Two of these hold up the back and roof of a table tennis catch net. Each stands on a plate behind it and leans out over the table's end. Datum: the lower fixing bolt, on the part's own centre line.

- Fixing: two M5 bolts from behind, the second 50 mm above the first. The plate's face is 8 mm behind the centre line.
- A threaded insert, made to suit the part, fills its lower end to 64 mm above the datum.
- The back netting is upright to a corner 533 mm above the datum. From there the roof rises forward at 22.5°.
- The roof must pass the table's end, 352 mm ahead.
- Cloth sleeves with a 16.2 mm bore slide on from both ends.
- A tug of 30 N down at the free end may move it 15 mm at most and must not leave it bent.
- 4,000 a year.

Cloth sleeves over a cranked line suggest round tube with one bend: 16 x 1 mm mild steel, bent, drilled in a jig and powder coated. The bend turns 67.5° on a 48 mm radius, three times the diameter, which a thin tube takes without a kink.

The foot reaches 14 mm below the lower bolt. Past the corner the tube runs 412 mm, so its end is 381 mm ahead, 29 mm beyond the table's end.

The 30 N tug makes 30 x 381 = 11.4 N m in the upright stretch. Just above the insert, where the tube stands alone, its section modulus of 166 mm³ gives 69 MPa, against 235. The bolt holes lie lower, where the insert backs the wall. The free end drops about 10 mm: 7.5 from the upright bending and 2 from the roof stretch.

Both 5.5 mm holes run front to back, so left and right are the same part.

The model, in CadQuery:

```python
"""Upright. The origin is the centre of its lower end, 14 mm below the lower bolt; z is up and y forward."""

import math
import cadquery as cq

CLEAR = {3: 3.4, 4: 4.5, 5: 5.5, 6: 6.6}  # ISO 273 clearance holes
TUBE_D = 16
TUBE_WALL = 1
UPRIGHT_Z = 711
KNEE_Z = 1258
KNEE_R = 48
RIDGE_SLOPE = 22.5
RIDGE_L = 412
INSERT_HOLES = (14, 64)
UPRIGHT_BOLTS = [UPRIGHT_Z + hole for hole in INSERT_HOLES]


def sin(degrees):
    return math.sin(math.radians(degrees))


def cos(degrees):
    return math.cos(math.radians(degrees))


def tan(degrees):
    return math.tan(math.radians(degrees))


knee = KNEE_Z - UPRIGHT_Z
back = KNEE_R * tan((90 - RIDGE_SLOPE) / 2)

# The centre line of the tube
path = (
    cq.Workplane("YZ")
    .moveTo(0, 0)
    .lineTo(0, knee - back)
    .tangentArcPoint((back * cos(RIDGE_SLOPE), knee + back * sin(RIDGE_SLOPE)), relative=False)
    .lineTo(RIDGE_L * cos(RIDGE_SLOPE), knee + RIDGE_L * sin(RIDGE_SLOPE))
)

bolt_holes = (
    cq.Workplane("XZ")
    .pushPoints([(0, z - UPRIGHT_Z) for z in UPRIGHT_BOLTS])
    .circle(CLEAR[5] / 2)
    .extrude(TUBE_D, both=True)
)

upright = (
    cq.Workplane("XY")
    .circle(TUBE_D / 2)
    .circle(TUBE_D / 2 - TUBE_WALL)
    .sweep(path)
    .cut(bolt_holes)
)

result = upright
```
